Dust and, on some machines, water jets must be kept from a servo motor's encoder by this removable cover, made 6,000 times a year. Taking the joint face as zero and rearward as positive, the cup it closes is 70 mm square with R7 corners and has a rounded-square mouth 64.4 mm wide, R18.7 at its corners and 3 mm deep, with a rebate 68.1 mm wide and 1.2 mm deep for a 1.5 mm O-ring. Four M3 threads, 8.5 mm deep, lie on an 84 mm circle at 45°, and the encoder's wires stand up to 6.4 mm behind the joint face.

A shallow closed cap with thick corners suits die casting in A380, with 1.2° of draft outside and 2.4° inside. The joint face and the pilot are the only faces that seal or locate, so only they are milled.

The pilot is 64.3 mm wide and 2.5 mm high. It enters the mouth with 0.05 mm a side and carries the O-ring, which the joint face presses from 1.5 to 1.2 mm, a squeeze of 20%.

The cover is 16 mm deep with a 2.5 mm floor, so its inside clears the wires by 7 mm. Through 16 mm of metal the screws would have to be long. Counterbores 11.5 mm deep leave 4.5 mm under the heads, and an M3 × 12 then holds 7.5 mm of thread. The counterbores are cast with draft and still measure 5.8 mm at the bottom, enough for a 5.5 mm head.

CAD program (FreeCAD, mm):

```python
"""Rear cover."""

import math
import FreeCAD as App
import Part
from FreeCAD import Vector

SQUARE, CORNER_R = 70, 7
COVER_L = 16
STOCK = 0.4  # left on cast faces that are machined
CAST_R = 1  # inside corners of the castings
M3_CLEAR = 3.4
CAVITY = 64
CAVITY_R = 18.5
CORNER_PCD = 84
COVER_DRAFT, COVER_EDGE_R = 1.2, 1.2
COVER_FLOOR, COVER_PILOT, COVER_PILOT_H, COVER_LIP, COVER_ROOM_DRAFT = 2.5, 64.3, 2.5, 1.2, 2.4
COVER_SINK_D, COVER_SINK, COVER_LEAD_IN = 6.7, 11.5, 0.3


def polar(radius, degrees):
    return radius * math.cos(math.radians(degrees)), radius * math.sin(math.radians(degrees))


def lean(length, degrees):
    return length * math.tan(math.radians(degrees))


def bolt_circle(pcd, first, count=4):
    return [polar(pcd / 2, first + k * 360 / count) for k in range(count)]


CORNER_SCREWS = bolt_circle(CORNER_PCD, 45)


def core_pin(d, z0, z1, draft):
    """A tapered pin of the die, d across at its root z0, reaching down to z1."""
    return Part.makeCone(d / 2, d / 2 - lean(z0 - z1, draft), z0 - z1, Vector(0, 0, z0), Vector(0, 0, -1))


def rounded_square(side, radius, z):
    """A centred square wire with rounded corners at height z."""
    h = side / 2
    c = h - radius
    up = Vector(0, 0, 1)
    return Part.Wire([
        Part.makeLine(Vector(h, -c, z), Vector(h, c, z)),
        Part.makeCircle(radius, Vector(c, c, z), up, 0, 90),
        Part.makeLine(Vector(c, h, z), Vector(-c, h, z)),
        Part.makeCircle(radius, Vector(-c, c, z), up, 90, 180),
        Part.makeLine(Vector(-h, c, z), Vector(-h, -c, z)),
        Part.makeCircle(radius, Vector(-c, -c, z), up, 180, 270),
        Part.makeLine(Vector(-c, -h, z), Vector(c, -h, z)),
        Part.makeCircle(radius, Vector(c, -c, z), up, 270, 360),
    ])


def cavity_outline(side, z):
    """The rounded square of the rear cavity, or one parallel to it."""
    return rounded_square(side, CAVITY_R + (side - CAVITY) / 2, z)


def edges_at(shape, z):
    return [e for e in shape.Edges if abs(e.CenterOfMass.z - z) < 1e-4]


def cover_room():
    side = COVER_PILOT - 2 * COVER_LIP
    top = COVER_L - COVER_FLOOR
    inset = lean(COVER_PILOT_H + top, COVER_ROOM_DRAFT)
    room = Part.makeLoft([cavity_outline(side, -COVER_PILOT_H), cavity_outline(side - 2 * inset, top)], True, True)
    return room.makeFillet(1.5 * CAST_R, edges_at(room, top))


def cover_body():
    """The drafted outside of the cover, from its machined face up."""
    low = lean(STOCK, COVER_DRAFT)
    high = lean(STOCK + COVER_L, COVER_DRAFT)
    body = Part.makeLoft([
        rounded_square(SQUARE - 2 * low, CORNER_R - low, 0),
        rounded_square(SQUARE - 2 * high, CORNER_R - high, COVER_L),
    ], True, True)
    return body.makeFillet(COVER_EDGE_R, edges_at(body, COVER_L))


def cover_pilot():
    pilot = Part.Face(cavity_outline(COVER_PILOT, -COVER_PILOT_H)).extrude(Vector(0, 0, COVER_PILOT_H))
    return pilot.makeChamfer(COVER_LEAD_IN, edges_at(pilot, -COVER_PILOT_H))


cover = cover_body().fuse(cover_pilot()).removeSplitter()
cover = cover.cut(cover_room())
for x, y in CORNER_SCREWS:
    sink = core_pin(COVER_SINK_D, COVER_L, COVER_L - COVER_SINK, 2.2)
    cover = cover.cut(sink.translated(Vector(x, y, 0)))
    cover = cover.cut(Part.makeCylinder(M3_CLEAR / 2, COVER_L, Vector(x, y, 0)))

result = cover
Part.show(result)
```
